A welding robot's forearm joins the roll bearing to the wrist. Datum: roll axis x, y left, z up.

- Root: bearing ring at x 212, ten M5 on a 97 mm circle, 80 mm shaft spigot 4 mm long, whose 74 mm liner reaches on to x 236. The elbow housing, 92 mm in radius, ends at x 225, and the forearm rolls in front of it. A seal track of 110 mm bore fits round the root, x 212 to 226. Tilting moment up to 240 N m.
- A fixed 50 mm sleeve enters to x 284; its seal, 50 × 60 × 5, sits at x 274.
- The 31 mm torch cable leaves the sleeve at y 0, rises to z 118 at x 537, and drops to the wrist.
- Wrist axis x 700, along y. Reducer: 64 mm pilot, seat y −70, twelve M3 on 74 mm. The wrist sweeps as far as y −58.3.
- Motor: 40 mm square, 110 long, axis x 301, z −78, on a plate at y −87 with M4 at ±37, ±15. Its belt runs at y −112.
- Wires go from root to wrist. IP54; 400 a year.

The cable needs the middle plane, so the arm cannot be a tube all the way. It starts as a round root about the axis, then becomes a beam wholly on one side, with its inner face at y −60 and −65. The cable keeps more than 40 mm from it, and the wrist swings past with 1.7 mm.

The beam is a channel with 7 mm walls, open toward the belt, which a bolted cover closes. Wires share the channel and enter by a 20 mm hole from the root. The motor lies in a box below the root, near the roll bearing, where its weight costs least. A 58 mm hole lets it slide to tighten the belt.

A356, sand cast on its back, suits this: one core forms the channel, another the root and motor room. A small third core forms the gap between the root's slanted end and the beam, 15 mm and more, which the mould cannot draw. All seats are milled from three sides. At the root the worst screw sees 4 × 240 / (10 × 0.097) = 990 N, and the threads are 15 mm deep because the metal is soft.

CAD program (CadQuery, mm):

```python
"""Forearm."""

import math
import cadquery as cq

FOREARM_L = 700
STOCK = 2.5  # on cast faces that are machined
DRAFT = 1.5
LEAD_IN = 0.5
PITCH = {3: 0.5, 4: 0.7, 5: 0.8}
CLEAR = {3: 3.4, 4: 4.5, 5: 5.5}


def point(axis, level, u, v):
    """The point at that level along an axis; u and v are the other two coordinates in the order x, y, z."""
    return {"X": (level, u, v), "Y": (u, level, v)}[axis]


def polar(r, angle, centre=(0, 0)):
    return centre[0] + r * math.cos(math.radians(angle)), centre[1] + r * math.sin(math.radians(angle))


def circle_of(count, pcd, start=0, centre=(0, 0)):
    return [polar(pcd / 2, start + 360 * k / count, centre) for k in range(count)]


def grid(us, vs):
    return [(u, v) for u in us for v in vs]


def rounded(u0, u1, v0, v1, r):
    """The discs at the corners of a rounded rectangle."""
    return [(u0 + r, v0 + r, r), (u1 - r, v0 + r, r), (u1 - r, v1 - r, r), (u0 + r, v1 - r, r)]


def inset(discs, by):
    return [(u, v, r - by) for u, v, r in discs]


def arcs(discs):
    """An outline is a band drawn anticlockwise round discs (u, v, r); r is negative where it is hollow. Gives each disc with the angles at which the band meets and leaves it."""
    normals = [math.degrees(math.atan2(b[1] - a[1], b[0] - a[0]) + math.asin((a[2] - b[2]) / math.dist(a[:2], b[:2]))) - 90 for a, b in zip(discs, discs[1:] + discs[:1])]
    return [(disc, a, a + ((b - a) % 360 if disc[2] > 0 else -((a - b) % 360))) for disc, a, b in zip(discs, normals[-1:] + normals, normals)]


def sketch(axis, level):
    """The workplane across an axis at that level."""
    return cq.Workplane({"X": "YZ", "Y": "XZ"}[axis], origin=point(axis, level, 0, 0))


def reach(axis, start, end):
    """How far to extrude from start to end; the XZ plane looks along -Y."""
    return end - start if axis == "X" else start - end


def outline(axis, level, discs):
    if len(discs) == 1:
        u, v, r = discs[0]
        return sketch(axis, level).moveTo(u, v).circle(r)
    bends = [[polar(r, t, (u, v)) for t in (a, (a + b) / 2, b)] for (u, v, r), a, b in arcs(discs)]
    band = sketch(axis, level).moveTo(*bends[0][0])
    for (_, middle, end), after in zip(bends, bends[1:] + bends[:1]):
        band = band.threePointArc(middle, end).lineTo(*after[0])
    return band.close()


def prism(axis, discs, start, end, draft=0, edge=0):
    """An outline drawn along an axis from start to end, narrowing by the draft, with the far edge rounded."""
    near = outline(axis, start, discs)
    if draft:
        far = outline(axis, end, inset(discs, abs(end - start) * math.tan(math.radians(draft))))
        solid = cq.Workplane(obj=cq.Solid.makeLoft([near.val(), far.val()], True))
    else:
        solid = near.extrude(reach(axis, start, end))
    if edge:
        solid = solid.faces((">" if end > start else "<") + axis).edges().fillet(edge)
    return solid


def section(profile):
    """The half section of a round piece from corners (radius, level); a third number rounds the corner."""
    face = cq.Face.makeFromWires(cq.Wire.makePolygon([cq.Vector(*p[:2]) for p in profile], close=True))
    for r, level, size in (p for p in profile if len(p) == 3):
        corner = min(face.Vertices(), key=lambda v: math.dist(v.toTuple(), (r, level, 0)))
        face = face.fillet2D(size, [corner])
    return face


def revolved(axis, profile, centre=(0, 0)):
    x_dir, normal = ((0, 0, 1), (0, 1, 0)) if axis == "X" else ((-1, 0, 0), (0, 0, -1))
    plane = cq.Plane(point(axis, 0, *centre), x_dir, normal)
    return cq.Workplane(plane).add(section(profile).moved(plane.location)).revolve(360, (0, 0, 0), (0, 1, 0))


# What one tool cuts, in the face that looks that way at that level


def below(way, level, depth):
    return level - depth if way[0] == "+" else level + depth


def facing(way, level, discs, stock=STOCK + 0.5):
    """All that stands up to stock above the level, within an outline."""
    return prism(way[1], discs, level, below(way, level, -stock))


def pocket(way, level, discs, depth):
    return prism(way[1], discs, level, below(way, level, depth))


def zero_notch(way, level, centre, r, angle, depth=6):
    """Each joint has a notch of 6 mm in both its links. A gauge drops into the two when the axis stands at zero, and the encoder is set there"""
    return pocket(way, level, [(*polar(r + out, angle, centre), 3) for out in (-1, 8)], depth)


def bore(way, level, centre, d, depth, fit=False):
    """A round seat; a fit is H7 and has a lead-in."""
    r, floor = d / 2, below(way, level, depth)
    mouth = [(r + LEAD_IN, level), (r, below(way, level, LEAD_IN))] if fit else [(r, level)]
    return revolved(way[1], [(0, level), *mouth, (r, floor), (0, floor)], centre)


def spigot(way, level, centre, d, depth, around):
    """A round boss with a lead-in, left standing where the face round it is cut down."""
    r, floor = d / 2, below(way, level, depth)
    return revolved(way[1], [(r - LEAD_IN, level), (around / 2, level), (around / 2, floor), (r, floor), (r, below(way, level, LEAD_IN))], centre)


def holes(way, level, spots, *steps):
    """Drilled holes; each step is a diameter and its depth."""
    tool = sketch(way[1], level)
    for d, depth in steps:
        tool = tool.pushPoints(spots).circle(d / 2).extrude(reach(way[1], level, below(way, level, depth)))
    return tool


def tapped(way, level, spots, m, depth, *sink):
    """A tapped hole is drilled three pitches deeper than its thread."""
    return holes(way, level, spots, (m, depth), (m - PITCH[m], depth + 3 * PITCH[m]), *sink)


def drilled(way, level, spots, m, depth):
    """Clearance holes for screws of that thread."""
    return holes(way, level, spots, (CLEAR[m], depth))


J4_ZERO = 90
BARREL_FRONT = 225
J4_BEARING_X = 190
J4_BEARING_W = 22
J4_BEARING_BORE = 80
J4_INNER_SPOTS = circle_of(10, 97)
ROOT_X, ROOT_SPIGOT = J4_BEARING_X + J4_BEARING_W, 110
J5_AT = (FOREARM_L, 0)
BEAM_FACE_Y = -65
BEAM_CROWN_Y = -60
BEAM_FLOOR_Y = -72
BEAM_BACK_Y = -104
BEAM = [(262, -97, 26), (330, -92, 28), (450, -32, 60), (640, -250, -200), (*J5_AT, 49), (655, -8, 60), (350, 156, -150), (262, -10, 26)]
BEAM_CROWN = [(398, -80, 12), (470, -62, 12), (635, -19, 12), (635, 22, 12), (394, -13, 12)]
BEAM_SPOTS = [(358, -8), (370, -97), (467, 6), (482, -72), (580, 26), (589, -48)]
MOTOR_BOX, MOTOR_BOX_Y = rounded(240, 357, -119, -28, 16), 55
ROOT_COVER_SPOTS = grid((253, 344), (-106, -41))
J5_SEAT_Y = -70
J5_PLATE_Y = -87
BELT_PITCH = 3
BELT_TEETH = 306
J5_PULLEY_TEETH = (30, 40)
PULLEY_R = [teeth * BELT_PITCH / (2 * math.pi) for teeth in J5_PULLEY_TEETH]
BELT_RUN = (BELT_TEETH - sum(J5_PULLEY_TEETH) / 2) * BELT_PITCH / 2
BELT_CENTRES, BELT_SLOPE = BELT_RUN - (PULLEY_R[1] - PULLEY_R[0]) ** 2 / (2 * BELT_RUN), 11
J5_MOTOR_AT = polar(BELT_CENTRES, 180 + BELT_SLOPE, J5_AT)
J5_PLATE_SPOTS = grid((-37, 37), (-15, 15))
WAVE_CASE_SPOTS = circle_of(12, 74)
BEAM_CLIPS_Y, BEAM_CLIPS_SINK = BEAM_FLOOR_Y - 9, (16, 3)
BEAM_CLIPS = [(296, -9), (450, -30), (590, -8)]
BEAM_BONDS = [(400, -52), (535, 4)]  # for the earth wires
GUARD_SPOTS = grid((-57,), (-10, 10))
GUARD_TAPS = [polar(v, BELT_SLOPE + 90, polar(u, BELT_SLOPE, J5_AT)) for u, v in GUARD_SPOTS]
SLEEVE_SEAL, SLEEVE_SEAL_X = (50, 60, 5), 274  # it runs on the guide sleeve, and keeps fume and dust from the wiring and the belt
FOREARM_CUTS = [
    facing("-Y", BEAM_BACK_Y, rounded(230, 755, -128, 58, 30)),
    pocket("-Y", J5_PLATE_Y - 3, rounded(J5_MOTOR_AT[0] - 50, J5_MOTOR_AT[0] + 52, J5_MOTOR_AT[1] - 30, J5_MOTOR_AT[1] + 40, 8), 3),
    bore("-Y", J5_PLATE_Y, J5_MOTOR_AT, 58, 22),
    tapped("-Y", J5_PLATE_Y, [(J5_MOTOR_AT[0] + x, J5_MOTOR_AT[1] + z) for x, z in J5_PLATE_SPOTS], 4, 10),
    holes("-Y", BEAM_FLOOR_Y - 2, [(258, -18)], (20, 47), (25, 3), (19.5, 48)),
    holes("-Y", J5_PLATE_Y - 3, [(330, -45)], (18, 36)),
    tapped("-Y", BEAM_CLIPS_Y, BEAM_CLIPS, 5, 13, BEAM_CLIPS_SINK),
    tapped("-Y", BEAM_CLIPS_Y, BEAM_BONDS, 4, 12, BEAM_CLIPS_SINK),
    tapped("-Y", BEAM_CLIPS_Y, GUARD_TAPS, 4, 12, BEAM_CLIPS_SINK),
    drilled("-Y", BEAM_BACK_Y, BEAM_SPOTS, 5, 34),
    facing("+Y", MOTOR_BOX_Y, rounded(238, 360, -122, -26, 5), 8),
    tapped("+Y", MOTOR_BOX_Y, ROOT_COVER_SPOTS, 4, 10),
    bore("+Y", BEAM_FACE_Y, J5_AT, 86, BEAM_FACE_Y - J5_SEAT_Y),
    bore("+Y", J5_SEAT_Y, J5_AT, 64, 26, fit=True),
    tapped("+Y", J5_SEAT_Y, [(FOREARM_L + x, z) for x, z in WAVE_CASE_SPOTS], 3, 11),
    holes("+Y", BEAM_CROWN_Y, BEAM_SPOTS, (11, 12)),
    *[pocket("+Y", BEAM_CROWN_Y, [(x, z - 3, 6), (x, z + 3, 6)], 9) for x, z in BEAM_SPOTS[2:4]],
    zero_notch("+Y", BEAM_FACE_Y, J5_AT, 49, 0, 9),
    facing("-X", ROOT_X, [(0, 0, 64)], 5),
    spigot("-X", ROOT_X, (0, 0), ROOT_SPIGOT, BARREL_FRONT + 1 - ROOT_X, 130),
    bore("-X", ROOT_X, (0, 0), J4_BEARING_BORE, 5, fit=True),
    bore("-X", ROOT_X + 5, (0, 0), 76, 19),
    bore("-X", SLEEVE_SEAL_X - 5, (0, 0), SLEEVE_SEAL[1] + 6, 4.5),
    bore("-X", SLEEVE_SEAL_X - LEAD_IN, (0, 0), SLEEVE_SEAL[1], SLEEVE_SEAL[2] + LEAD_IN, fit=True),
    tapped("-X", ROOT_X, J4_INNER_SPOTS, 5, 15),
    zero_notch("-X", BARREL_FRONT + 1, (0, 0), 63, J4_ZERO, 8),
]


def forearm_skin():
    back = BEAM_BACK_Y - STOCK
    beyond = cq.Workplane(cq.Plane((328, 0, 0), (0, 1, 0), (1, 0, 1))).rect(400, 400).extrude(200)
    root = (
        revolved("X", [(0, ROOT_X - 5), (62, ROOT_X - 2), (63, 230, 20), (57, 280, 100), (44, 356), (0, 356)])
        .cut(beyond)
        .faces("|(1,0,1)")
        .edges("not %LINE")
        .fillet(5)
    )
    return (
        prism("Y", BEAM, back, BEAM_FACE_Y, DRAFT, 4)
        .union(prism("Y", inset(BEAM_CROWN, -6), BEAM_FACE_Y, BEAM_CROWN_Y, 60, 6))
        .union(prism("Y", MOTOR_BOX, BEAM_FACE_Y - 5, MOTOR_BOX_Y + STOCK, DRAFT))
        .union(prism("Y", [(256, -40, 14), (325, -40, 14), (300, -6, 14), (256, -2, 14)], BEAM_FACE_Y - 5, 0, DRAFT))
        .union(root)
    )


def forearm_channel():
    back = BEAM_BACK_Y - STOCK
    channel = prism("Y", inset(BEAM, 7), back, BEAM_FLOOR_Y, 2.5, 4)
    for spot in BEAM_SPOTS:
        channel = channel.cut(prism("Y", [(*spot, 10)], BEAM_FLOOR_Y, back - 1, 3))
    for spot in BEAM_CLIPS + BEAM_BONDS + GUARD_TAPS:
        channel = channel.cut(prism("Y", [(*spot, 8)], BEAM_FLOOR_Y, BEAM_CLIPS_Y + 0.5, 5))
    return (
        channel.cut(prism("Y", [(*J5_AT, 46)], BEAM_FLOOR_Y, J5_SEAT_Y - 24, 3))
        .cut(prism("Y", rounded(230, 352, -130, -44, 8), BEAM_FLOOR_Y, J5_PLATE_Y - STOCK, 3))
        .union(prism("Y", [(*J5_AT, 29.5)], back, BEAM_FACE_Y, 2))
    )


def forearm_room():
    return revolved(
        "X", [(0, ROOT_X - 6), (36, ROOT_X - 6), (36, 232, 3), (48, 236, 5), (46, 268, 8), (27, 272, 3), (27, 362), (0, 362)]
    ).union(prism("Y", rounded(250, 347, -110, -36, 24), MOTOR_BOX_Y + 9, BEAM_FLOOR_Y + 4, 0.5, 5))


forearm = forearm_skin().cut(forearm_room()).cut(forearm_channel())
for tool in FOREARM_CUTS:
    forearm = forearm.cut(tool)

result = forearm
```
